The cockpit inside our simulator has a roof of 3 mm aluminium sheet, held along its front and at its sides, 936 mm from the middle; its rear edge is free. It sags under its own weight and that of the overhead panel. Please design a stiffener that lies across it on top. There will be two, 700 mm forward and 350 mm aft of the cabin's centre, where the roof is at its full width.

Each carries half of roof and panel, 165 N, or about 250 N when the cabin rises at 5 m/s². Pilots look at that panel, so keep the sag under 4 mm. Up to 60 mm above the roof is free. The need is 80 a year.

The limit is sag, not strength, so the height of the section counts. A square tube of 40 × 40 × 3 mm in aluminium 6063-T6 has about 10 cm⁴. Its own 2.15 kg adds 32 N to the 250 N when the cabin rises. With 282 N spread over 1872 mm it sags 5 × 282 × 1872³ / (384 × 69,000 × 96,000) = 3.6 mm, at about 14 MPa. A 30 mm tube with the same wall has well under half of that stiffness and would miss the 4 mm.

Tube also keeps its shape when it is welded down on thin sheet, and its flat side lies on the roof along the whole length. Aluminium welds to the roof.

It is stock section, sawn square to 1860 mm, with no holes. Each end stops 6 mm short of the roof's edge. At 40 mm it stays within the free height.

The model, in CadQuery:

```python
"""Cockpit bow. Drawn along x from one end at x = 0, with the tube's axis at y = z = 0; in the cabin it lies across."""

import cadquery as cq

COCKPIT_PLAN = ((-2400, 0), (-2150, 1000), (-1250, 1300), (380, 1300))  # half of the wall's plan
COCKPIT_LEAN = 0.72
ROOF_BOW = 40
ROOF_BOW_WALL = 3
ROOF_BOW_END = 6

ROOF_PLAN = [(COCKPIT_PLAN[-1][0] + (x - COCKPIT_PLAN[-1][0]) * COCKPIT_LEAN, y * COCKPIT_LEAN) for x, y in COCKPIT_PLAN]
ROOF_BOW_Y = ROOF_PLAN[-1][1] - ROOF_BOW_END
w = ROOF_BOW
h = ROOF_BOW
wall = ROOF_BOW_WALL
length = 2 * ROOF_BOW_Y

radius = 1.5 * wall
bore = (
    cq.Workplane("YZ")
    .rect(w - 2 * wall, h - 2 * wall)
    .extrude(length)
    .edges("|X")
    .fillet(radius - wall)
)
result = (
    cq.Workplane("YZ")
    .rect(w, h)
    .extrude(length)
    .edges("|X")
    .fillet(radius)
    .cut(bore)
)
```
